Five loose blades cut the grass under our robot mower, and I'd like you to design the disc that carries them. It spins at 2,800 rpm.

Take the hub's mounting face as zero and measure downward. The hub is 44 mm across, with a 19.9 mm spigot 3 mm long and three M4 threads on a 32 mm circle. The blades are 0.6 mm thick and 18 wide, and reach 23.5 mm from their pivot to the tip. They run 15 mm below the face and must sweep a 180 mm circle. Each turns freely on an M4 shoulder screw, which users undo to change blades, and pulls outward with 16 N. The screw's shoulder is 5.5 mm across and 1.2 mm long, and its thread 5.8 mm long. Stones and twigs will hit the disc, and wet grass will stick to it. The motor is small, so keep the weight down. 60,000 discs a year.

The tips must reach 90 mm, so the pivots sit at a radius of 66 mm, 72 degrees apart. The disc is 151 mm across. That covers the pivots and leaves about 14 mm of blade outside the rim.

PA6-GF30, moulded 3 mm thick, is light and takes knocks. Spinning hardly loads it: the rim runs at 22 m/s, which gives under 1 MPa.

A flat disc would sit too high for the blades, so the middle rises by 11 mm in all. A five-lobed step, 4 mm deep, spreads between the pivots, and a cone leads from it up to the hub. Cone and step both stiffen the thin plate.

Plastic threads wouldn't last through many blade changes. Each pivot therefore has a 9.4 mm boss on the upper side with a blind 5 mm hole for a metal M4 insert. A 20 mm hole centres the disc on the hub, and three 4.5 mm holes take its screws.

The part in FreeCAD (millimetres):

```python
"""Cutting disc. z points up, and the hub's mounting face lies at z = 75."""

import math
import FreeCAD as App
import Part
from FreeCAD import Vector

HUB_PCD = 32
HUB_PILOT = 20
WALL = 3
DISC_Z = 61
DISC_R = 75.5
DISC_WEB_Z = 72
BLADES = 5
BLADE_R = 66
BLADE_START = 60


def polar(r, angle):
    return r * math.cos(math.radians(angle)), r * math.sin(math.radians(angle))


def circle_of(count, r):
    return [polar(r, k * 360 / count) for k in range(count)]


def slope(degrees):
    return math.tan(math.radians(degrees))


def outline(corners, z=0, grow=0):
    """A closed outline through counterclockwise corners (x, y, radius), grown outward."""
    points, bends = [Vector(x, y, z) for x, y, _ in corners], []
    for k, (point, corner) in enumerate(zip(points, corners)):
        u = (point - points[k - 1]).normalize()
        v = (points[(k + 1) % len(points)] - point).normalize()
        turn = math.atan2(u.cross(v).z, u.dot(v))
        tip = point + Vector(u.y + v.y, -u.x - v.x, 0) * (grow / (1 + u.dot(v)))
        r = corner[2] + (grow if turn > 0 else -grow)
        leg = r * math.tan(abs(turn) / 2)
        middle = tip + (v - u).normalize() * (r / math.cos(turn / 2) - r)
        bends.append((tip - u * leg, middle, tip + v * leg))
    edges = []
    for bend, following in zip(bends, bends[1:] + bends[:1]):
        edges.append(Part.Arc(*bend).toShape())
        edges.append(Part.LineSegment(bend[-1], following[0]).toShape())
    return Part.Wire(edges)


def stepped(corners, levels):
    """A solid through one outline, grown by so much at each level: (z, grow)."""
    return Part.makeLoft([outline(corners, z, grow) for z, grow in levels], True, True)


def post(d, z0, z1, at=(0, 0), draft=1.0):
    """A round boss, d across at z0, that narrows toward z1."""
    return Part.makeCone(d / 2, d / 2 - (z1 - z0) * slope(draft), z1 - z0, Vector(at[0], at[1], z0))


def rod(d, z0, z1, at=(0, 0)):
    return Part.makeCylinder(d / 2, z1 - z0, Vector(at[0], at[1], z0))


def blade_angles():
    return [BLADE_START + k * 360 / BLADES for k in range(BLADES)]


lobes = [(*polar(r, angle + turn), round_) for angle in blade_angles() for r, turn, round_ in ((49, 0, 7), (74, 19, 20), (74, 53, 20))]


def body(wall):
    return [stepped(lobes, [(DISC_Z - 1 + wall, wall * 0.8), (DISC_Z + 4 + wall, wall * 0.8 - 1.8)]),
            Part.makeCone(41 + wall / 2, 24 + wall / 2, DISC_WEB_Z - DISC_Z - 3, Vector(0, 0, DISC_Z + 3 + wall))]


disc = post(2 * DISC_R, DISC_Z, DISC_Z + WALL, draft=3).multiFuse(body(WALL)).removeSplitter()
disc = disc.multiFuse([post(9.4, DISC_Z + 1, DISC_Z + 9, polar(BLADE_R, angle)) for angle in blade_angles()]).removeSplitter()
hollow, hub = body(0)
disc = disc.cut(hollow.fuse(hub).removeSplitter())
for hole in [rod(HUB_PILOT, DISC_Z, 80)] + [rod(4.5, DISC_Z, 80, at) for at in circle_of(3, HUB_PCD / 2)]:
    disc = disc.cut(hole)
for angle in blade_angles():
    disc = disc.cut(rod(5, DISC_Z - 1, DISC_Z + 7.4, polar(BLADE_R, angle)))
disc = disc.removeSplitter()

# The feet of the lobes and bosses on the disc, and the rim of the hollow's ceiling
inside_corners = []
for edge in disc.Edges:
    c = edge.CenterOfMass
    if min(abs(c.z - DISC_Z - WALL), abs(c.z - DISC_Z - 4)) < 0.01 and math.hypot(c.x, c.y) > 1:
        inside_corners.append(edge)
result = disc.makeFillet(1, inside_corners)
Part.show(result)
```
